This part carries a six-axis robot arm on its plinth and forms the lower half of the waist's gear case. Datum: waist axis, z up from the feet, y forward.

- Plinth: M20 bolts at (±250, -210) and (0, 303).
- Gear cover: closes the case at z = 210, with twelve M8 and two 8 mm dowels.
- Output bearing: 150 mm outside, 25 wide, on the waist axis, its top at z = 181.
- Countershafts: at (-33, -157) in a 60 mm cup, and at (32, -218) in a bearing 47 mm outside.
- Motor: upright, axis at (0, -282), flange face at z = 150, body 124 long below it, four M8 on a 165 circle.
- Stop pin: 24 mm, at (0, 223), struck by 5.8 kN at z = 317.
- Two floor-cable sockets at the rear corners: openings 35 x 112, screws at 32 x 130.
- Bottom plate: 2 mm sheet, its top at z = 14, six M5.
- Air coupling: M12 x 1.5, at (-250, 0), seated at z = 178.
- Brake on the gear cover: its leads come down through the case at (0, -323) and leave to the rear over the motor's flange.
- Inside, at z = 76: cable clips at (-165, -70) and (55, -172) and the earth bar at (-90, -120), one M6 each.
- Bonding lead: M8, on top of the right rear foot at (254, -115).

In an emergency stop the two shoulder brakes can tilt the base with 3.7 kN m, in any direction. The case holds oil; the room is indoors. We need 1,000 a year.

The base is gear case, stand and motor cover at once, so one sand casting in A356 does all three. Two cores form the hollow inside, and the gear case, feet and socket faces are milled.

The gear case hangs from the top face. Under it the motor stands upright and ends 26 mm above the feet, so the skirt hides it completely.

Three feet stand firmly on any plate. Each lies at least 449 mm from the line through the other two, so 3.7 kN m pulls on one bolt with about 8 kN. That is light work for an M20. The feet are columns, and each bolt clamps 93 mm of metal.

The stop pin's seat is 90 mm deep. With the blow 160 mm above its middle, the edge pressure is about 32 MPa, which the aluminium bears.

The rear corners slope at 30° and are splayed by 15°, so the cables leave backward and the plugs can be reached from above.

The model, in FreeCAD:

```python
"""Base."""

import math
import FreeCAD as App
import Part
from FreeCAD import Vector


def polar(radius, *angles, about=(0, 0)):
    return [(about[0] + radius * math.cos(math.radians(a)), about[1] + radius * math.sin(math.radians(a))) for a in angles]


def circle_of(count, diameter, first=0, about=(0, 0)):
    return polar(diameter / 2, *(first + k * 360 / count for k in range(count)), about=about)


def both(*points):
    """The points, then their mirror images in x, backward."""
    return [*points, *((-p[0], *p[1:]) for p in reversed(points))]


def corners(x0, x1, y0, y1, r):
    return [(x0 + r, y0 + r, r), (x1 - r, y0 + r, r), (x1 - r, y1 - r, r), (x0 + r, y1 - r, r)]


DRAFT = 2
LEAD = 0.5
SEAT = 0.01
PITCH = {3: 0.5, 4: 0.7, 5: 0.8, 6: 1, 8: 1.25, 10: 1.5, 12: 1.75, 16: 2, 20: 2.5, 24: 3}
CLEAR = {3: 3.4, 4: 4.5, 5: 5.5, 6: 6.6, 8: 9, 10: 11, 12: 13.5, 16: 18, 20: 22}
MOTOR_AT = (110, -260)
INPUT_X, UNIT_TURN = math.hypot(*MOTOR_AT), math.degrees(math.atan2(MOTOR_AT[1], MOTOR_AT[0]))
PINION_1, WHEEL_1, PINION_2, WHEEL_2, PINION_3, WHEEL_3 = (1, 22), (1, 122), (2, 17), (2, 73), (2.5, 17), (2.5, 111)  # module, teeth
centres = lambda a, b: a[0] * (a[1] + b[1]) / 2
SHAFT_A, SHAFT_C_TURN = (INPUT_X, 0), math.radians(-12)
SHAFT_C = (centres(PINION_3, WHEEL_3) * math.cos(SHAFT_C_TURN), centres(PINION_3, WHEEL_3) * math.sin(SHAFT_C_TURN))
SPAN_AB, SPAN_BC, SPAN_AC = centres(PINION_1, WHEEL_1), centres(PINION_2, WHEEL_2), math.dist(SHAFT_A, SHAFT_C)
SHAFT_B_TURN = math.asin(-SHAFT_C[1] / SPAN_AC) + math.acos((SPAN_AC ** 2 + SPAN_BC ** 2 - SPAN_AB ** 2) / (2 * SPAN_AC * SPAN_BC))
SHAFT_B = (SHAFT_C[0] + SPAN_BC * math.cos(SHAFT_B_TURN), SHAFT_C[1] + SPAN_BC * math.sin(SHAFT_B_TURN))
EGG_TAPER = 72
ROOM_R = 154
BOLT_R = 167
CASE_Z = -55
CASE_FLOOR = -45
CASE_HUB = -70
MOTOR_Z = -60
HUB_R, HUB_BORE, HUB_CORE = 88, 138, 64
MAIN_SEATS, COUNTER_SEATS = (-29, 39), (-35, 34)  # the shoulders of the bearings
RIM_BOLTS_X, RIM_BOLT_TURNS, RIM_DOWELS_X = (78, 180, 280), (145, 98, 42), (28, 232)
MOTOR_PCD = 165
MOTOR_SPIGOT = 50
MOTOR_SEAL = (55.2, 1.5)  # the recess squeezes an O-ring of 50 x 2 by a quarter
DUCT, DUCT_D = (INPUT_X + 41, 0), 8  # the brake's leads pass the oil room here
LEAD_GROOVE, LEAD_GROOVE_Z = [(*DUCT, 5.5), (DUCT[0] + 50, 0, 5.5)], (MOTOR_Z, CASE_Z - 0.5)
MOTOR_TURN = -90 - UNIT_TURN
CUP_THROW = 0.3
CUP_D = 60
CUP_PCD = 71
CUP_AT = (SHAFT_C[0], SHAFT_C[1] - CUP_THROW)
CUP_TURNS = [MOTOR_TURN + a for a in (70, 180, 290)]
BASE_Z, BASE_RIM, FOOT_H = 210, 10, 95
FEET = [(250, -210), (-250, -210), (0, 303)]
BASE_EGG = [(0, 0, 196), (0, -INPUT_X, 138)]
BASE_WING = both((278, -66, 16), (253, 30, 41), (45, 255, 40))
BASE_SHOULDER = corners(-226, 226, -238, -30, 14)
BASE_FOOT, BASE_NOSE = corners(208, 292, -264, -40, 12), corners(-42, 42, 255, 330, 12)
FOOT_ROOM = corners(221, 277, -172, -82, 12)
WING_PAD, WING_PAD_Z, FOOT_EARTH = corners(170, 240, -45, 35, 6), 204, (254, -115)
BASE_LEDGE, LEDGE_Z = corners(-150, 150, -394, -300, 12), 55
BASE_LIP, LEDGE_ROOM = BASE_RIM + 10, corners(-120, 120, -381, -300, 5)  # the lip runs round the bottom plate
BASE_RAMP = [(110, -385, 14), (172, -385, 14), (210, -240, 14), (110, -240, 14)]
RAMP_AT, RAMP_SLOPE, RAMP_SPLAY = (172, -310, 114), 30, 15
BASE_ROOF, BASE_WALL = [(185, 200), (345, 156)], 12
SOCKET_SCREWS, SOCKET_WINDOW = both((16, -65), (16, 65)), corners(-17.5, 17.5, -56, 56, 7)  # heavy-duty housing, size 24 B
STOP_PIN_Y, STOP_SEAT, AIR_INLET, AIR_INLET_Z = 223, (112, 202), (-250, 0), 178
BOTTOM_SCREWS = both((122, -372), (188, -190), (115, 190))
CLIP_POSTS, CLIP_POST_Z = [(-165, -70), (55, -172), (-90, -120)], 76  # two clips and the earth screw
BEARINGS = {"32922": (110, 150, 25), "30206": (30, 62, 17), "61826": (130, 165, 18), "61820": (100, 125, 13), "61818": (90, 115, 13), "61814": (70, 90, 10),
            "GE20": (20, 35, 16), "6205": (25, 52, 15), "6204": (20, 47, 14), "6004": (20, 42, 12), "6002": (15, 32, 9), "6003": (17, 35, 10), "6001": (12, 28, 8), "61904": (20, 37, 9), "6804": (20, 32, 7), "6901": (12, 24, 6)}
outside = lambda name: BEARINGS[name][1]
housed = lambda name: outside(name) - max(2 * SEAT, round(outside(name) / 2000, 2))  # still tight in aluminium that is 45 K warmer; the casting is heated to take the ring
width = lambda name: BEARINGS[name][2]
STOP_PIN_D = 24
XY = App.Placement()


def hull(discs, z=0):
    """The wire of a belt round the circles, at height z."""
    if len(discs) == 1:
        x, y, r = discs[0]
        return Part.Wire([Part.Circle(Vector(x, y, z), Vector(0, 0, 1), r).toShape()])
    discs = list(discs)
    if sum(a[0] * b[1] - b[0] * a[1] for a, b in zip(discs, discs[1:] + discs[:1])) < 0:
        discs.reverse()
    pairs = list(zip(discs, discs[1:] + discs[:1]))
    out = [math.degrees(math.atan2(b[1] - a[1], b[0] - a[0]) - math.acos((a[2] - b[2]) / math.dist(a[:2], b[:2]))) for a, b in pairs]
    edges = []
    for k, (a, b) in enumerate(pairs):
        arc = polar(a[2], out[k - 1], out[k - 1] + (out[k] - out[k - 1]) % 360 / 2, out[k], about=a)
        line = polar(a[2], out[k], about=a) + polar(b[2], out[k], about=b)
        edges.append(Part.Arc(*(Vector(x, y, z) for x, y in arc)).toShape())
        edges.append(Part.LineSegment(*(Vector(x, y, z) for x, y in line)).toShape())
    return Part.Wire(edges)


def prism(outline, z0, z1, on=XY):
    body = Part.Face(hull(outline, min(z0, z1))).extrude(Vector(0, 0, abs(z1 - z0)))
    return body.transformed(on.toMatrix())


def mound(discs, z0, z1, draft=DRAFT, edge=0):
    """An outline drawn from z0 to z1 with draft, its far edge rounded."""
    inset = abs(z1 - z0) * math.tan(math.radians(draft))
    if len(discs) == 1:
        x, y, r = discs[0]
        body = Part.makeCone(r, r - inset, abs(z1 - z0), Vector(x, y, z0), Vector(0, 0, math.copysign(1, z1 - z0)))
    else:
        body = Part.makeLoft([hull(discs, z0), hull([(x, y, r - inset) for x, y, r in discs], z1)], True, True)
    if edge:
        body = body.makeFillet(edge, [e for e in body.Edges if abs(e.CenterOfMass.z - z1) < 1e-3])
    return body


def spun(points):
    """A half section (radius, z) revolved about z."""
    section = Part.makePolygon([Vector(r, 0, z) for r, z in [*points, points[0]]])
    return Part.Face(section).revolve(Vector(0, 0, 0), Vector(0, 0, 1), 360)


def holes(body, points, mouth, *steps, on=XY, lead=0):
    """Stepped holes from their mouth: (diameter, end) for each step."""
    way = math.copysign(1, steps[0][1] - mouth)
    outline, z = [(0, mouth), *([(steps[0][0] / 2 + lead, mouth)] if lead else [])], mouth + way * lead
    for d, end in steps:
        outline += [(d / 2, z), (d / 2, end)]
        z = end
    tool = spun(outline + [(0, z)])
    return body.cut([tool.translated(Vector(x, y, 0)).transformed(on.toMatrix()) for x, y in points])


def thread(size, mouth, end):
    """The steps of a blind tapped hole: the thread, and the tap drill beyond it."""
    return (size, end), (round(size - PITCH[size], 1), end + math.copysign(2 * PITCH[size], end - mouth))


def tapped(body, points, size, mouth, end, on=XY):
    return holes(body, points, mouth, *thread(size, mouth, end), on=on)


O = [(0, 0)]
WAIST = App.Placement(Vector(0, 0, BASE_Z), App.Rotation(Vector(0, 0, 1), -90))  # the gear case's own frame: x to the rear, y to the right, z up from the split


def egg(radius):
    return [(0, 0, radius), (*SHAFT_A, radius - EGG_TAPER)]


def on_rim(x):
    lean = EGG_TAPER / INPUT_X
    return x, (BOLT_R - x * lean) / math.sqrt(1 - lean ** 2)


RIM_BOLTS = [(x, s * y) for x, y in [*polar(BOLT_R, *RIM_BOLT_TURNS[:2]), *map(on_rim, RIM_BOLTS_X), *polar(BOLT_R - EGG_TAPER, RIM_BOLT_TURNS[2], about=SHAFT_A)] for s in (1, -1)]
RIM_DOWELS = [(x, s * on_rim(x)[1]) for x, s in zip(RIM_DOWELS_X, (1, -1))]
MOTOR_BOLTS = circle_of(4, MOTOR_PCD, 45 + MOTOR_TURN, SHAFT_A)
CUP_SCREWS = polar(CUP_PCD / 2, *CUP_TURNS, about=CUP_AT)
DUCT_RIB = [(*DUCT, 11), (DUCT[0] + 60, 0, 14)]


def case_pads():
    """The hub, and the pads of the motor and the cup under a gear case."""
    return [mound([(0, 0, HUB_R + 1)], CASE_FLOOR, CASE_HUB), *(mound([(*p, 14)], CASE_FLOOR, MOTOR_Z) for p in []), mound([(*p, 14) for p in MOTOR_BOLTS], CASE_FLOOR, MOTOR_Z), mound([(*CUP_AT, 42.5)], CASE_FLOOR, MOTOR_Z)]


def gear_room():
    room = mound(egg(ROOM_R), 4, CASE_FLOOR, 3, 8)
    room = room.cut([mound([(0, 0, HUB_R + 1)], CASE_Z, MAIN_SEATS[0] + 7, 3, 4), mound(DUCT_RIB, CASE_Z, 6)])
    room = room.cut([mound([(*p, r)], CASE_Z, COUNTER_SEATS[0], 4, 2) for p, r in [(CUP_AT, 44), (SHAFT_B, 34)]])
    room = room.cut([mound([(*p, 13)], CASE_Z, -36, 4, 2) for p in MOTOR_BOLTS])
    room = room.cut(mound([(0, 0, 131)], CASE_Z, -37, 4, 2)).removeSplitter()
    return room.fuse([prism([(0, 0, HUB_CORE)], CASE_HUB, 0), prism([(*CUP_AT, CUP_D / 2 - 4)], MOTOR_Z, 0)]).removeSplitter()


def machine_case(body, on):
    body = holes(body, O, CASE_HUB, (housed("32922"), MAIN_SEATS[0]), (HUB_BORE, -10), on=on, lead=1)
    floor = COUNTER_SEATS[0] - width("6204")
    body = holes(body, [SHAFT_B], COUNTER_SEATS[0], (housed("6204"), floor), (outside("6204") - 8, floor - 1.5), on=on, lead=LEAD)
    body = holes(body, [CUP_AT], MOTOR_Z, (CUP_D, COUNTER_SEATS[0]), on=on, lead=1)
    body = tapped(body, CUP_SCREWS, 5, MOTOR_Z, MOTOR_Z + 15, on)
    body = holes(body, [SHAFT_A], MOTOR_Z, (MOTOR_SEAL[0], MOTOR_Z + MOTOR_SEAL[1]), (MOTOR_SPIGOT, -30), on=on)
    body = holes(body, [DUCT], 0, (DUCT_D, MOTOR_Z), on=on)
    body = body.cut(prism(LEAD_GROOVE, *LEAD_GROOVE_Z, on))
    body = tapped(body, MOTOR_BOLTS, 8, MOTOR_Z, MOTOR_Z + 17, on)
    body = tapped(body, RIM_BOLTS, 8, 0, -19, on)
    return holes(body, RIM_DOWELS, 0, (8, -11), on=on, lead=LEAD)


def ramp(side, drop=0):
    """A connector's sloping face on the base."""
    turn = App.Rotation(Vector(0, 0, 1), -side * RAMP_SPLAY) * App.Rotation(Vector(1, 0, 0), RAMP_SLOPE)
    return App.Placement(Vector(side * RAMP_AT[0], *RAMP_AT[1:]), turn) * App.Placement(Vector(0, 0, -drop), App.Rotation())


def under(body, face):
    """The part of a body under a sloping face."""
    return body.cut(Part.makeBox(800, 800, 400, Vector(-400, -400, 0)).transformed(face.toMatrix()))


def handed(discs, side, inset=0):
    return [(side * x, y, r - inset) for x, y, r in discs]


def roofed(discs, drop=0, edge=0):
    """A part of the base under its shallow conical roof."""
    body = prism(discs, 0, BASE_Z) if drop else mound(discs, BASE_RIM, BASE_Z)
    roof = spun([(0, -1), (BASE_ROOF[1][0], -1), *((r, z - drop) for r, z in reversed(BASE_ROOF)), (0, BASE_ROOF[0][1] - drop)])
    seam = -90 if sum(d[1] for d in discs) > 0 else 90  # the roof's seam stays outside the outline
    body = body.common(roof.rotated(Vector(0, 0, 0), Vector(0, 0, 1), seam)).Solids[0]
    if edge:
        edges = []
        for f in body.Faces:
            u0, u1, v0, v1 = f.ParameterRange
            if abs(f.normalAt((u0 + u1) / 2, (v0 + v1) / 2).z) < 0.5:
                edges += [e for e in f.Edges if min(v.Z for v in e.Vertexes) > BASE_ROOF[1][1]]
        body = body.makeFillet(edge, edges)
    return body


def base_skin():
    skin = mound(BASE_EGG, BASE_RIM, BASE_Z, 3)
    shoulder = roofed(BASE_SHOULDER, edge=5).translated(Vector(0, 0, -4))
    shoulder = shoulder.common(Part.makeBox(800, 800, BASE_Z - BASE_RIM, Vector(-400, -400, BASE_RIM)))
    skin = skin.fuse([roofed(BASE_WING, edge=7), shoulder]).removeSplitter()
    skin = skin.fuse([mound(BASE_LEDGE, BASE_RIM, LEDGE_Z, edge=5), mound([(0, STOP_PIN_Y, 29)], 170, STOP_SEAT[1], 5), mound(WING_PAD, 175, WING_PAD_Z, 5, 2)]).removeSplitter()
    skin = skin.cut(mound([(*FEET[2], 29), (0, FEET[2][1] + 40, 34)], BASE_Z, FOOT_H - 4))
    skin = skin.fuse(mound(BASE_NOSE, BASE_RIM, FOOT_H, edge=5)).removeSplitter()
    for side in (1, -1):
        skin = skin.fuse([mound(handed(BASE_FOOT, side), BASE_RIM, FOOT_H, edge=5), under(mound(handed(BASE_RAMP, side), BASE_RIM, 160), ramp(side))]).removeSplitter()
    return skin.fuse([mound([(*p, 36 if p[0] else 26)], BASE_RIM, 0, 5) for p in FEET]).removeSplitter()


def base_room():
    room = prism(handed(BASE_EGG, 1, BASE_WALL + 6), 0, BASE_Z + CASE_Z)
    room = room.fuse([roofed(handed(BASE_WING, 1, BASE_WALL + 2), BASE_WALL), roofed(corners(-206, 206, -222, -30, 8), BASE_WALL + 4)]).removeSplitter()
    room = room.fuse([mound(handed(BASE_EGG, 1, BASE_WALL + 0.5), BASE_LIP, 140, 3), prism(LEDGE_ROOM, BASE_LIP, LEDGE_Z - BASE_WALL)]).removeSplitter()  # over the lip the core follows the draft, so that the rear wall is even
    for side in (1, -1):
        socket = prism(handed(BASE_RAMP, side, BASE_WALL - 1), 0, 145).fuse(prism(handed(corners(70, 130, -353, -300, 5), side), 0, 145)).removeSplitter()
        room = room.fuse(under(socket, ramp(side, BASE_WALL))).removeSplitter()
        room = room.fuse(mound(handed(FOOT_ROOM, side), 0, FOOT_H - 14, edge=6)).removeSplitter()
        room = room.fuse(prism(handed(corners(100, 200, -260, -200, 8), side), 0, 125)).removeSplitter()
    room = room.cut([prism(egg(ROOM_R + 24), CASE_Z, 0, WAIST), *(pad.transformed(WAIST.toMatrix()) for pad in case_pads())]).removeSplitter()
    room = room.cut([prism([(*FEET[2], 42)], -1, BASE_Z), mound([(0, STOP_PIN_Y, 26), (0, FEET[2][1] - 35, 10)], 200, STOP_SEAT[0] - 12, 2, 4)])
    room = room.cut([mound([(x, y, 16), (x * 1.15, y * 1.1, 18)], 190, BASE_RIM + 4, 1.5) for x, y in BOTTOM_SCREWS])
    room = room.cut([mound([(*p, 10)], 190, CLIP_POST_Z, 1) for p in CLIP_POSTS]).removeSplitter()
    return room.fuse([prism([(*p, CLEAR[20] / 2)], -25, FOOT_H + 20) for p in FEET]).removeSplitter()


base = base_skin()
base = base.cut(base_room())
base = base.cut(gear_room().transformed(WAIST.toMatrix())).removeSplitter()
base = machine_case(base, WAIST)
base = holes(base, FEET, FOOT_H, (42, FOOT_H - 2))
base = holes(base, [(0, STOP_PIN_Y)], STOP_SEAT[1], (STOP_PIN_D, STOP_SEAT[0]), lead=1)
base = holes(base, [FOOT_EARTH], FOOT_H, (8, FOOT_H - 15))
base = holes(base, [AIR_INLET], BASE_Z, (28, AIR_INLET_Z), (12, 160))
base = tapped(base, BOTTOM_SCREWS, 5, BASE_RIM + 4, BASE_RIM + 17)
base = tapped(base, CLIP_POSTS, 6, CLIP_POST_Z, CLIP_POST_Z + 13)
for side in (1, -1):
    base = base.cut(prism(SOCKET_WINDOW, -BASE_WALL - 2, 0, ramp(side)))
    base = tapped(base, SOCKET_SCREWS, 4, 0, -8.5, ramp(side))

result = base.removeSplitter()
Part.show(result)
```
